Inside a 40 mm honed barrel, this part turns oil pressure into push and pull on a 25 mm rod, sealing in both directions: up to 210 bar on the cap side and 295 bar on the rod side. The rod ends in a shoulder 22.9 mm across. From there a 16.95 mm seat runs 7.5 mm and carries an O-ring; a 2.5 mm relief and an M16 x 1.5 thread follow, ending 31.5 mm from the shoulder. An 8 mm jam nut, 24 mm across flats, must fit on the same thread. The pull is 13.8 kN. Steel must not rub on the barrel, and the seals must be replaceable.

The nut leaves 23.5 mm of stud, and a 22 mm long piston uses it while the stud's end still stands proud. It is turned from C45 bar. Bore, thread and grooves are cut in one chucking, so they run true to each other.

The outside is 39.6 mm, which keeps the steel 0.2 mm off the barrel. Two split guide rings in 4 mm grooves near the ends carry the side load. Between them one bought seal, in a groove 3.2 mm wide and 32.5 mm in diameter, works in both directions. Lands of 2.9 mm separate the grooves.

The bore is threaded for 12 mm and then 17 mm plain to fit the rod's seat. A 0.8 mm chamfer leads the O-ring in. Two 4 mm holes on a 30 mm circle in the cap-side face take a pin spanner.

CAD program (FreeCAD, mm):

```python
"""Piston. z rises from the cap-side face, at 0, to the face that meets the rod's shoulder, at 22."""

import FreeCAD as App
import Part
from FreeCAD import Vector

EDGE = 0.5  # chamfer on the outer edges and at the thread's mouth
BORE = 40
PISTON_D, PISTON_L, PISTON_THREAD_L = 39.6, 22, 12
STUD_D = 16
STUD_SEAT_D = 17
GUIDE_GROOVES = [(37, 2.5, 4), (37, 15.5, 4)]
PISTON_GROOVE = (32.5, 9.4, 3.2)  # ISO 7425-1
PISTON_PCD = 30
SPANNER_D = 4
SPANNER_DEPTH = 4


def half_section(outside, inside):
    """The face that a turned piece is revolved from; contours are (diameter, z) with z rising."""
    points = [Vector(d / 2, 0, z) for d, z in outside + inside[::-1]]
    return Part.Face(Part.makePolygon(points + points[:1]))


def shaft(d, start, end, edge):
    return [(d - 2 * edge, start), (d, start + edge), (d, end - edge), (d - 2 * edge, end)]


def bore(d, start, end, edge=EDGE):
    return [(d + 2 * edge, start), (d, start + edge), (d, end - edge), (d + 2 * edge, end)]


def ring(other_d, d, start, width):
    base = Vector(0, 0, start)
    return Part.makeCylinder(other_d / 2, width, base).cut(Part.makeCylinder(d / 2, width, base))


PISTON_CONTOURS = shaft(PISTON_D, 0, PISTON_L, EDGE), [*bore(STUD_D, 0, PISTON_L)[:2], (STUD_D, PISTON_THREAD_L), (STUD_SEAT_D, PISTON_THREAD_L), *bore(STUD_SEAT_D, 0, PISTON_L, 0.8)[2:]]

piston = half_section(*PISTON_CONTOURS).revolve(Vector(0, 0, 0), Vector(0, 0, 1), 360)
for groove in (*GUIDE_GROOVES, PISTON_GROOVE):
    piston = piston.cut(ring(BORE, *groove))
for x in (PISTON_PCD / 2, -PISTON_PCD / 2):
    piston = piston.cut(Part.makeCylinder(SPANNER_D / 2, SPANNER_DEPTH, Vector(x, 0, 0)))

result = piston
Part.show(result)
```
